Two joints of a palletizing arm need a hollow motor shaft that drives the oval plug of a strain wave gear. Positions run along the axis from the plug's front face, in mm:
- plug, bore 48 with a 5 mm keyway: 3.5 to 19
- oil seal on Ø50: 20.5 to 28.5
- ball bearing 50 × 72 × 12, free to float: from 29.5
- magnet ring, bore 54, bonded: 46.5 to 99.5
- second bearing of that size: from 110.5; it takes the gear's thrust both ways
- brake hub, bore 48 with a 5 mm keyway: 122.5 to 142.5
- encoder ring, bore 46: 147.5 to 152.5
- inside the tail, a 30 × 37 × 4 bearing ending at 152.5, with a 4 mm seal of the same diameters before it

A tube of up to Ø32 turns slowly through the middle. Peak torque is 18.7 N·m, at up to 3,000 rpm. We need 400 a year.

The inner tube sets the bore: 35 mm leaves 1.5 mm all round. The outside then steps down from a 57 mm collar towards each end, so every part slides on from its own side. The collar stops the magnet ring, whose seat is 0.1 mm under size for the adhesive.

That seat runs on to 110.5 mm and ends as the rear bearing's shoulder. The brake hub presses on the bearing's other side, held by a circlip, so thrust is taken both ways. A second circlip groove holds the plug.

At 18.7 N·m the plug's key carries 18.7 / 0.024 = 780 N. On 9 × 3 mm of straight flank that is 29 MPa. The keyway floors still leave 3.5 mm over the bore. I choose 42CrMo4 for these thin, keyed walls. It is turned from bar, with the two keyways milled. The tail is bored to 37 mm, 8 mm deep, for the small bearing and seal.

The model, in FreeCAD:

```python
"""Large rotor shaft. z = 0 is the joint's output face; the plug's front face, where the shaft starts, is at z = 60.5."""

import FreeCAD as App
import Part
from FreeCAD import Vector

LEAD_IN = 0.5  # chamfer on pilots, seats and bores
BOND_PLAY = 0.1  # off the diameter of each bonded seat
BEARING_FIT = 0.01  # on each journal, k5
KEY_FIT = 0.02  # off the width of each keyway in a shaft, P9
STEADY_W = 4  # thin ball bearing between rotor shaft and centre tube
NOSE_RECESS = 3.5  # in the wave generator's hub, for the circlip that takes the gear's thrust
WASHER_T = 1  # the wave washer as fitted
SPIGOT_H = 3

z_spline, wave_h = 84, 19
stack_h, turns_h, nest_h = 53, 9, 9
shaft_d, shaft_bore = 50, 35
key, key_l, key_depth = 5, 14, 3
bearing_w, seal_w, brake_h = 12, 8, 20
shaft_ring = (1.75, 45.5, 1.85)
steady_d, tube_seal_w = 37, 4

# the heights that follow from the joint's stack
z_web = z_spline - SPIGOT_H
z_wave = z_web - 1.5  # back of the wave generator
z_nose = z_wave - wave_h
z_front = z_web + seal_w + 1  # front bearing, which floats against the wave washer
z_lip = z_front + bearing_w + WASHER_T
z_floor = z_lip + 2
z_stack = z_floor + 2 + turns_h - nest_h
z_case = z_stack + stack_h + turns_h + 5
z_rear = z_case - SPIGOT_H  # rear bearing, which holds the shaft both ways
z_neck = z_rear + bearing_w
z_plate = z_neck + 4
z_brake = z_plate + brake_h
z_hub = z_brake - 4  # back of the brake's hub
z_tail = z_brake + 6
z_steady = z_tail - STEADY_W
nose_d, seat_d, collar_d = shaft_d - 2, shaft_d + 4, shaft_d + 7
tail_d = nose_d - 2
keys = [(z_nose + NOSE_RECESS + z_wave) / 2, z_plate + 1 + key_l / 2]  # middles of the two keys


def chamfered(points):
    """A closed half section of (r, z) points; a third number breaks that corner."""
    corners = [Vector(p[0], 0, p[1]) for p in points]
    out = []
    for k, point in enumerate(points):
        here = corners[k]
        if len(point) > 2:
            for n in (k - 1, (k + 1) % len(points)):
                out.append(here + (corners[n] - here).normalize() * point[2])
        else:
            out.append(here)
    return out


def revolved(points):
    """The solid that a half section gives about z."""
    outline = chamfered(points)
    face = Part.Face(Part.makePolygon(outline + outline[:1]))
    return face.revolve(Vector(0, 0, 0), Vector(0, 0, 1), 360)


def shaft_grooves():
    """Behind the brake's hub, and before the wave generator's."""
    _, d, w = shaft_ring
    return [(d, z, z + w) for z in (z_hub, z_nose + NOSE_RECESS - w)]


def shaft_section():
    nose, journal, seat = nose_d / 2, (shaft_d + BEARING_FIT) / 2, seat_d / 2 - BOND_PLAY / 2
    steady, collar, floor = (steady_d - BEARING_FIT) / 2, z_front + bearing_w, z_steady - tube_seal_w
    return [(shaft_bore / 2, z_nose, LEAD_IN), (nose, z_nose, LEAD_IN), (nose, z_wave), (journal, z_wave, 0.3), (journal, collar),
            (collar_d / 2, collar, LEAD_IN), (collar_d / 2, z_stack, LEAD_IN), (seat, z_stack), (seat, z_rear, LEAD_IN), (journal, z_rear),
            (journal, z_neck - 0.5, 0.3), (nose, z_neck - 0.5), (nose, z_brake + 1, 0.3), (tail_d / 2, z_brake + 1), (tail_d / 2, z_tail, LEAD_IN),
            (steady, z_tail, 0.3), (steady, floor), (shaft_bore / 2, floor)]


def sleeve(bore, outside, z0, z1):
    base = Vector(0, 0, z0)
    return Part.makeCylinder(outside / 2, z1 - z0, base).cut(Part.makeCylinder(bore / 2, z1 - z0, base))


def keyway(z):
    """A round-ended slot along the shaft, from the floor of the keyway outwards."""
    x = nose_d / 2 - key_depth
    r = (key - KEY_FIT) / 2
    h = key_l / 2 - r
    a, b = Vector(x, -r, z - h), Vector(x, -r, z + h)
    c, d = Vector(x, r, z + h), Vector(x, r, z - h)
    wire = Part.Wire([
        Part.LineSegment(a, b).toShape(),
        Part.Arc(b, Vector(x, 0, z + key_l / 2), c).toShape(),
        Part.LineSegment(c, d).toShape(),
        Part.Arc(d, Vector(x, 0, z - key_l / 2), a).toShape(),
    ])
    return Part.Face(wire).extrude(Vector(key, 0, 0))


part = revolved(shaft_section())
for d, z0, z1 in shaft_grooves():
    part = part.cut(sleeve(d, shaft_d, z0, z1))
for z in keys:  # keyways, ISO 773
    part = part.cut(keyway(z))

result = part
Part.show(result)
```
